- One of two pins on which a brake caliper's housing slides; this one locates the housing.
- Datum: the housing ear's face that the pin is bolted against; depths run into the carrier.
- Bolt: M8 x 20 through the 10 mm ear, tightened to 30 N·m. The pin must be held meanwhile with a 14 mm spanner.
- Carrier: counterbore 12.5 mm in diameter from 14.5 to 18.5 mm deep, then a 118° cone into a blind 10 mm bore, reamed to 64.5 mm.
- Fit: 0.05 to 0.20 mm clearance.
- Motion: 10 mm out; 1 mm in, then a firm stop on the cone.
- Rubber boot: its bead sits 6.5 to 9 mm deep, on 12 mm.
- Greased; trapped air must escape.
- It carries the housing's weight, not the brake's drag.
- 100,000 a year.

With only the housing's weight to carry, mild cold-heading steel is strong enough. The pin is headed, turned, tapped, ground and zinc plated.

- The shank is 9.9 mm, for 0.10 mm clearance. The pin is 62 mm long, so with the housing 10 mm out about 31 mm is still guided, and at the stop the tip stays 1.5 mm off the end of the reamed bore.
- A 12 mm shoulder ends 17.65 mm deep. It meets the cone after 1 mm of inward travel.
- The head is 17 mm with flats 14 mm apart and 6.5 mm high. The boot's groove follows directly.
- The M8 thread is 12 mm deep for the 10 mm of bolt that reaches it.
- Two flats, 9.3 mm apart, run along the shank to let air and grease past. The heading die forms them.

The model, in OpenSCAD:

```openscad
// Guide pin.

$fn = 96;
eps = 0.01;

FLOAT_BACK = 1;
SEAT_ANGLE = 118;  // the carrier's cone, on which the shoulder stops
EAR_LOW = 95;
COLLAR_Z = 80.5;
PIN_SEAT_D = 12.5;
PIN_SEAT_L = 4;
BEAD_W = 2.5;
PIN_L = 62;
GUIDE_D = 9.9;
VENT_FLATS = 9.3;
HEAD_D = 17;
HEAD_FLATS = 14;  // the flats take a plain 14 mm spanner
HEAD_H = 6.5;
LIP_D = 14;
LIP_END = 10.5;
SHOULDER_D = 12;
SHOULDER_R = 0.8;
SHOULDER_END = EAR_LOW - COLLAR_Z + PIN_SEAT_L + (PIN_SEAT_D - SHOULDER_D) / 2 / tan(SEAT_ANGLE / 2) - FLOAT_BACK;
PIN_TAP = 12;
PIN_DRILL = 14;
BOLT_D = 8;
BOLT_PITCH = 1.25;

// The length of a drill's point.
function point(d, angle = 140) = d / 2 / tan(angle / 2);

// Points on an arc about c, from angle a0 to a1.
function arc(c, r, a0, a1, n = 24) =
    [for (i = [0:n]) let (a = a0 + (a1 - a0) * i / n) c + r * [cos(a), sin(a)]];

// A hole down from z = 0 that ends in the drill's point.
module drilled(d, depth, angle = 140) {
    rotate_extrude()
        polygon([[0, 0], [d / 2, 0], [d / 2, -depth], [0, -depth - point(d, angle)]]);
}

module tapped(d, pitch, tap, drill, angle = 140) {
    translate([0, 0, -tap])
        cylinder(d = d, h = tap + eps);
    drilled(round((d - pitch) * 10) / 10, drill, angle);
}

// What both pins share: a head with spanner flats, a groove for the boot, a shoulder and a tapped hole.
module pin(shank) {
    r = shank / 2;
    difference() {
        rotate_extrude()
            polygon(concat(
                [[0, 0]],
                arc([HEAD_D / 2 - 0.4, -0.4], 0.4, 90, 0),
                [
                    [HEAD_D / 2, -HEAD_H],
                    [SHOULDER_D / 2, -HEAD_H],
                    [SHOULDER_D / 2, -HEAD_H - BEAD_W],
                    [LIP_D / 2, -HEAD_H - BEAD_W],
                    [LIP_D / 2, -LIP_END],
                    [SHOULDER_D / 2, -LIP_END - 1],
                    [SHOULDER_D / 2, -SHOULDER_END]
                ],
                arc([r + SHOULDER_R, -SHOULDER_END - SHOULDER_R], SHOULDER_R, 90, 180),
                [
                    [r, 1.5 - PIN_L],
                    [r - 0.8, -PIN_L],
                    [0, -PIN_L]
                ]
            ));

        // flats
        for (side = [-1, 1])
            translate([side * (HEAD_FLATS + HEAD_D) / 2, 0, -HEAD_H - eps])
                linear_extrude(HEAD_H + 2 * eps)
                    square([HEAD_D, 2 * HEAD_D], center = true);

        tapped(BOLT_D, BOLT_PITCH, PIN_TAP, PIN_DRILL);
    }
}

// two flats let air and grease past
module vents() {
    for (side = [-1, 1])
        translate([side * (VENT_FLATS + SHOULDER_D) / 2, 0, -PIN_L - eps])
            linear_extrude(PIN_L - SHOULDER_END - SHOULDER_R + eps)
                square(SHOULDER_D, center = true);
}

difference() {
    pin(GUIDE_D);
    vents();
}
```
